Please design the foot that ties a floor-mounted crane's column to its foundation. Take the column's axis and the floor as datum.

The column is a steel tube, 190 mm outside with a 10 mm wall, standing square on your part. Six upright ribs, 12 mm thick, run from the tube out to radius 150, at 0, 60, 120 degrees and so on. The foundation has eight M24 anchors on a 470 mm circle, the first at 22.5 degrees; their washers are 44 mm across.

The crane tilts the column with 7.4 kNm, from any direction, so the worst anchor pulls 7.9 kN. It stands indoors in coolant mist. We need 120 a year.

The anchors set the outline. On a 470 mm circle their washers reach radius 257, so a 530 mm disc leaves 8 mm of plate outside them.

The thickness follows from bending between tube and anchor. If I ignore the ribs, 7.9 kN acts 140 mm from the tube on one eighth of its circumference, a strip 75 mm wide. In 25 mm plate that gives about 142 MPa; in 20 mm it would be 221, too near the 225 at which S235 this thick yields. So it is 25 mm.

S235 welds easily to tube and ribs. The disc is cut from plate, with a 60 mm hole in the middle, and the eight holes are drilled 25 mm in a jig. That leaves 1 mm for setting on the anchors, only 0.5 mm each way. Anchors placed by tape measure stray further, so a template drilled in the same jig must hold them while they are set in the concrete. Paint keeps the mist off.

CAD program (CadQuery, mm):

```python
"""Base flange."""

import cadquery as cq

BASE_D, BASE_T, BASE_BORE = 530, 25, 60
ANCHORS = 8
ANCHOR_CIRCLE = 470
ANCHOR_HOLE = 25

result = (
    cq.Workplane("XY")
    .circle(BASE_D / 2)
    .circle(BASE_BORE / 2)
    .extrude(BASE_T)
    .faces(">Z")
    .workplane(origin=(0, 0, BASE_T))
    .polarArray(ANCHOR_CIRCLE / 2, 180 / ANCHORS, 360, ANCHORS)
    .hole(ANCHOR_HOLE)
)
```
